Opposite its tilt motor, a camera cradle turns on a pin in a small ball bearing. The bearing, 6 x 13 x 5 mm with an inner ring 8.9 mm across, is the datum: its far face is at 0 and its near face at 5 mm. The cradle's block has a 6 mm bore, bears on the inner ring at 5 mm and ends in a nut seat at 11.6 mm, with room for a nut 3 mm thick. An M3 set screw in the block, 9.1 mm from the datum, must stop the pin from turning in it. The pin carries about 10 N across and along its axis while swinging through half a turn. It is used outdoors; 500 a year.

At 10 N the load hardly counts: with a lever of 2.5 mm from the bearing's middle to the block, the bending stress is about 1 MPa. Bearing and block set the diameter, and the pin's real task is to clamp them without play.

It is turned from 303 stainless steel, which cuts well and needs no coating outdoors. A head 8.8 mm across and 3 mm thick presses on the inner ring only, being 0.1 mm smaller. The ring is squeezed between head and block when the nut is tight.

The bearing seat is 6 mm. The length in the block is 0.03 mm smaller, so the block slides on. Both are ground. From 10.4 mm the end has an M6 x 0.75 thread, finished level with the nut. A flat 0.5 mm deep and 4 mm long, centred at 9.1 mm, takes the set screw.

The model, in FreeCAD:

```python
"""Idler pin, along z with its head down; the bearing's far face, the datum, is at z = 30.9."""

import FreeCAD as App
import Part
from FreeCAD import Vector

CHAMFER = 0.3
PITCH = 32  # z of the near face of the flange at the bearing's far end
BEARING_W = 5
SLIP = 0.03
SHAFT_END = 45.5
SET_Z = 40
FLAT_W = 4
FLAT_DEEP = 0.5
THREAD_Z = 41.3
PIN_D = 6
PIN_HEAD = 3
PIN_HEAD_D = 8.8
IDLER_FLANGE = (15, 1.1)
IDLER_BEARING = PITCH - IDLER_FLANGE[1]
IDLER_NOSE = IDLER_BEARING + BEARING_W


def corners(profile):
    """The half section (radius, z) of a round piece; a third number is the corner's chamfer."""
    points = []
    for k, (r, z, *edge) in enumerate(profile):
        here = Vector(r, 0, z)
        if edge:
            for j in (k - 1, k + 1):
                side = profile[j % len(profile)]
                along = Vector(side[0], 0, side[1]) - here
                along.normalize()
                points.append(here + along * edge[0])
        else:
            points.append(here)
    return points


def lathe(profile):
    points = corners(profile)
    face = Part.Face(Part.makePolygon(points + points[:1]))
    return face.revolve(Vector(0, 0, 0), Vector(0, 0, 1), 360)


def threaded_end(d):
    """The seat of a hub, and the thread for its nut."""
    return [((d - SLIP) / 2, THREAD_Z), (d / 2, THREAD_Z), (d / 2, SHAFT_END, 0.5)]


PIN_SECTION = [(0, IDLER_BEARING - PIN_HEAD), (PIN_HEAD_D / 2, IDLER_BEARING - PIN_HEAD, CHAMFER), (PIN_HEAD_D / 2, IDLER_BEARING), (PIN_D / 2, IDLER_BEARING), (PIN_D / 2, IDLER_NOSE),
               ((PIN_D - SLIP) / 2, IDLER_NOSE), *threaded_end(PIN_D), (0, SHAFT_END)]
d = PIN_D

shaft = lathe(PIN_SECTION)
flat = Part.makeBox(d, d, FLAT_W, Vector(d / 2 - FLAT_DEEP, -d / 2, SET_Z - FLAT_W / 2))

result = shaft.cut(flat).removeSplitter()
Part.show(result)
```
